This is the main body of a stacker's fork, which slides into a pallet over one of the truck's own legs.

Lengths are from the heel plate, to which it is welded; heights are from the floor, forks lowered.
- Pallet opening: 100 mm high, from 122.5 mm inside to 105 mm outside the fork's centre line.
- Leg: 120 mm wide, top at 78 mm.
- Two wheels on the leg, 70 mm wide, lie between 624 and 814 mm and can rise to 85 mm.
- Two steel bars, 18 mm wide and 44 mm high, are welded inside it up to 880 mm, their inner faces 64 mm from the centre line and their undersides at 30 mm. From 580 mm they taper to a height of 15 mm.
- A 20 mm tip plate, 180 mm wide at its root, carries on from 1,060 mm to 1,150 mm.
- A sensor looks forward through an upright bracket welded under the tip plate: 68 mm wide, its front at 1,091 mm, its foot at 37 mm.
- The top should lie at about 90 mm.
- Load: 9.7 kN, centred at 600 mm.
- It must ride up on a pallet's edge without catching.
- 600 a year.

With a leg underneath, the fork has to be hollow from below. A channel does that: 8 mm S355MC, laser cut and folded, 180 mm wide and 60 mm high. The bends have an inside radius of 8 mm, which this cold-forming grade takes; ordinary S355 could crack there. Its top plate leaves 4 mm over the leg, and 10 mm under the pallet's boards.

The root sees 9.7 kN x 600 mm = 5.8 kN m. The channel alone would reach about 390 MPa at its lower edges, above yield. With the two bars inside it is about 150 MPa.

The wheels can rise 3 mm above the plate's underside, so a window 80 x 200 mm lets them through. It lies beyond the load centre, where the bending is small. There is a second window, 70 x 110 mm, near the tip.

From 890 mm the flanges taper upward to the 20 mm tip plate, so that the underside can ride over edges. As drawn, the sensor's bracket spoils this: it hangs 33 mm below the tip plate, and an edge more than 7 mm above the fork's underside catches on its upright face. The taper can't prevent that, as the channel ends 31 mm behind this face. So the tip plate's designer is asked to add two 8 mm ribs under the plate before forks are made, one at each side of the bracket, sloping from its foot up to the plate over 50 mm; the sensor looks out between them. They end at 1,141 mm, still under the plate, and lie wholly ahead of the channel, which needs no change for them. Without them the fork can catch. Two 9 mm holes hold the fork while its cut edges are broken.

The part in build123d (millimetres):

```python
"""Fork. The solid starts at the heel plate (y = 0); z = 0 is its top, 90 mm above the floor. FORK_Y is the heel plate's distance from the truck's origin; BOGIE_Y and the windows' places are counted from that origin too."""

import math
from build123d import *

BOGIE_Y = 1325
RAIL_Y = 410
RAIL_TRACK = 108
RAIL_WALL = 14
RAIL_W = RAIL_TRACK + 2 * RAIL_WALL
RAIL_BACK = RAIL_Y + RAIL_W
HEEL_T = 30
FORK_HOLES = [(0, 250), (0, 890)]  # hold a fork on the router
HEEL_RIB = (34, 150, 20)
HEEL_CLEAR = 10
HEEL_Y = RAIL_BACK + HEEL_CLEAR + HEEL_RIB[2]
FORK_Y = HEEL_Y + HEEL_T
FORK_L = 1150
FORK_W = 180
FORK_H = 60
FORK_T = 8
FORK_WINDOW = (70, 110, FORK_Y + 995)
FORK_NOSE = 90
TIP_T = 20
WHEEL_WINDOW = (80, 200, BOGIE_Y)
BOTTOM = (Align.CENTER, Align.CENTER, Align.MIN)
CUT = Mode.SUBTRACT
CLEAR = {3: 3.4, 4: 4.5, 5: 5.5, 6: 6.6, 8: 9, 10: 11, 12: 13.5, 16: 17.5}  # ISO 273, medium


def tan(degrees):
    return math.tan(math.radians(degrees))


def blended(corners, closed=False):
    """Lines through corners (x, y), with an arc at each (x, y, radius)."""
    points, edges, ends = [Vector(c[:2]) for c in corners], [], []
    for k, (corner, p) in enumerate(zip(corners, points)):
        if len(corner) > 2 and corner[2]:
            u, v = (points[k - 1] - p).normalized(), (points[(k + 1) % len(points)] - p).normalized()
            reach = corner[2] / tan(u.get_angle(v) / 2)
            ends.append((p + u * reach, p + v * reach, -u))
        else:
            ends.append((p, p, None))
    for k, (start, end, heading) in enumerate(ends):
        if heading is not None:
            edges.append(Edge.make_tangent_arc(start, heading, end))
        following = ends[(k + 1) % len(ends)][0]
        if (closed or k + 1 < len(ends)) and (following - end).length > 1e-6:
            edges.append(Edge.make_line(end, following))
    return edges


def shifted(corners, by):
    """An open line of corners moved to its right; the arcs keep their centres."""
    points, out = [Vector(c[:2]) for c in corners], []
    ways = [(b - a).normalized() for a, b in zip(points, points[1:])]
    for corner, p, u, v in zip(corners, points, [ways[0], *ways], [*ways, ways[-1]]):
        right = Vector(u.Y + v.Y, -u.X - v.X)
        q = p + right * (by / right.dot(Vector(u.Y, -u.X)))
        out.append((q.X, q.Y, corner[2] + math.copysign(1, u.cross(v).Z) * by if len(corner) > 2 and corner[2] else 0))
    return out


def outline(corners, plane=Plane.XY):
    """A sketch inside corners (x, y) or (x, y, radius), facing along the plane's normal."""
    turning = sum(a[0] * b[1] - b[0] * a[1] for a, b in zip(corners, [*corners[1:], corners[0]]))
    return Face(Wire(blended(corners if turning > 0 else corners[::-1], closed=True))).moved(plane.location)


def rounded(width, height, radius, x=0, y=0, plane=Plane.XY):
    return outline([(x + i * width / 2, y + j * height / 2, radius) for i, j in ((-1, -1), (1, -1), (1, 1), (-1, 1))], plane)


def folded(corners, thickness, plane=Plane.XY):
    """The section of bent sheet: corners give one face, the metal lies to their right."""
    return outline([*corners, *shifted(corners, thickness)[::-1]], plane)


def bosses(d, height, spots=((0, 0),), plane=Plane.XY, mode=Mode.ADD):
    """Cylinders that stand on the plane."""
    with Locations(*(plane.location * Pos(*spot) for spot in spots)):
        Cylinder(d / 2, height, align=BOTTOM, mode=mode)


def holes(d, depth, spots=((0, 0),), plane=Plane.XY):
    """Holes from the plane along its normal."""
    bosses(d, depth, spots, plane, CUT)


def level(z):
    return Plane.XY.offset(z)


FRONT, SIDE = Plane.XZ, Plane.YZ  # plates on FRONT grow toward -y, on SIDE toward +x
FORK_TAPER = [(FORK_L - 260, -FORK_H), (FORK_L - FORK_NOSE - 40, -FORK_H + 18), (FORK_L - FORK_NOSE, -TIP_T)]

half, t, end = FORK_W / 2, FORK_T, FORK_L - FORK_NOSE
with BuildPart() as fork:
    extrude(folded([(-half, -FORK_H), (-half, 0, 2 * t), (half, 0, 2 * t), (half, -FORK_H)], t, FRONT), -end)
    extrude(outline([*FORK_TAPER, (end, -FORK_H)], SIDE), half, both=True, mode=CUT)
    for width, length, y in (FORK_WINDOW, WHEEL_WINDOW):
        extrude(rounded(width, length, 15, y=y - FORK_Y), -t, mode=CUT)
    holes(CLEAR[8], t, FORK_HOLES, level(-t))

result = fork.part
```
